A steering crank hangs on an upright pivot and needs something at the pivot's lower end to keep it from dropping off.

The pivot is 160 mm in diameter, and its end face has two M16 threads, 40 either side of the centre and 42 deep. A loose bronze washer, 160 inside, 210 outside and 10 thick, surrounds the pivot's end and lies flush with it, apart from 0.5 mm of play. Your part holds the washer up over its whole face.

Downward load is 18 kN at most: about 3 kN of weight, and the rest from a steering rod that tilts as its wheel springs. The crank turns slowly on the washer. The place is under a vehicle, wet and salty, and the part comes off whenever the washer is changed. 300 a year.

All that is asked is a flat, stiff disc that two bolts can hold, so I cut it from S355 plate by laser, holes included, and zinc it, since it is unbolted in service and paint would chip.

Its diameter is 210, the same as the washer's, which supports the bronze out to its edge. Two 18 mm holes, 80 apart, pass the M16 bolts.

The thickness follows from bending across the line of the bolts. Half the load, 9 kN, acts about 59 mm from that line, and the section there is 210 less two holes, 174 mm. At 15 mm thick that gives 81 MPa, well under the steel's 355. A 45 mm bolt then has 30 mm in the pivot's thread.

The model, in FreeCAD:

```python
"""Pivot cap."""

import FreeCAD as App
import Part
from FreeCAD import Vector

PIVOT_CAP_D = 210
PIVOT_CAP_T = 15
PIVOT_BOLTS = ((-40, 0), (40, 0))


def holes(shape, d, *points):
    """Cuts round holes through the cap."""
    for x, y in points:
        shape = shape.cut(Part.makeCylinder(d / 2, PIVOT_CAP_T + 2, Vector(x, y, -1)))
    return shape


def make_pivot_cap():
    cap = Part.makeCylinder(PIVOT_CAP_D / 2, PIVOT_CAP_T)
    return holes(cap, 18, *PIVOT_BOLTS)


result = make_pivot_cap()
Part.show(result)
```
